Cables 30 mm thick in all rise through the middle of a robot's waist and twist there, and a fixed tube must keep them apart from the turning, greased gears around it. It stands in a recess 100 mm across, over a 64 mm hole, with four M5 threads on an 86 mm circle; 15 mm above that seat begins a reducer with a 72.4 mm bore, and from 131 to 141 mm up a 70 × 90 × 10 lip seal in the turret runs on the tube at up to 170°/s. The turret is lowered over it, guided only for its last 18 mm, grease must not leak down past the seat, and 300 are built a year.

A lip seal needs a hard, smooth, round track, so I choose C45, turned from hollow bar, with the track hardened and then ground together with the pilot. That keeps the track true to the 100 mm recess.

The seal sets the outside at 70 mm, which leaves 1.2 mm all round in the reducer's bore. The inside is 60 mm, twice the bundle, with a 5 mm wall. The flange is 6 mm thick; with 5 mm screw heads it ends 4 mm below the reducer. An O-ring groove in its underside, 1.6 deep on a mean diameter of 73, lies between the 64 mm hole and the screws and stops the grease.

The tube is 147 mm long. Its last 6 mm taper from 70 to 66, to open the lip gently. With the turret 18 mm up, the seal is still above the tube's end, so the guide takes hold first.

The model, in CadQuery:

```python
"""Waist sleeve."""

import cadquery as cq

CLEARANCE = {3: 3.4, 4: 4.5, 5: 5.5, 6: 6.6, 8: 9, 10: 11, 12: 13.5, 16: 18}
PLAY = 0.04
LEAD_IN = 0.5
O_RING_WIDTH = 2.8
O_RING_DEPTH = 1.6
O_RING_OFFSET = 2.5
SLEEVE_RING = 68
BOLT_M = 5
BOLT_GRIP = 6
BOLT_CIRCLE = 86
FLANGE_D = 100 - PLAY
SLEEVE_D = 70
BORE_D = 60
LENGTH = 147
RAMP = (2, 6)  # leads a seal's lip onto the thinner end: rise, length

flange_r, sleeve_r, bore_r = FLANGE_D / 2, SLEEVE_D / 2, BORE_D / 2

# One side (r, z) of the turned piece, with a lead-in on each edge that stands out
section = [
    (flange_r - LEAD_IN, 0),
    (flange_r, LEAD_IN),
    (flange_r, BOLT_GRIP - LEAD_IN),
    (flange_r - LEAD_IN, BOLT_GRIP),
    (sleeve_r, BOLT_GRIP),
    (sleeve_r, LENGTH - RAMP[1]),
    (sleeve_r - RAMP[0], LENGTH),
    (bore_r + LEAD_IN, LENGTH),
    (bore_r, LENGTH - LEAD_IN),
    (bore_r, LEAD_IN),
    (bore_r + LEAD_IN, 0),
]
sleeve = cq.Workplane("XZ").polyline(section).close().revolve(360, (0, 0), (0, 1))

# Clearance holes through the grip
holes = (
    cq.Workplane("XY")
    .polarArray(BOLT_CIRCLE / 2, 45, 360, 4)
    .circle(CLEARANCE[BOLT_M] / 2)
    .extrude(BOLT_GRIP)
)

# O-ring groove in the flange's underside
inner, outer = [SLEEVE_RING / 2 + O_RING_OFFSET + side * O_RING_WIDTH / 2 for side in (-1, 1)]
groove = cq.Workplane("XY").circle(outer).circle(inner).extrude(O_RING_DEPTH)

result = sleeve.cut(holes).cut(groove)
```
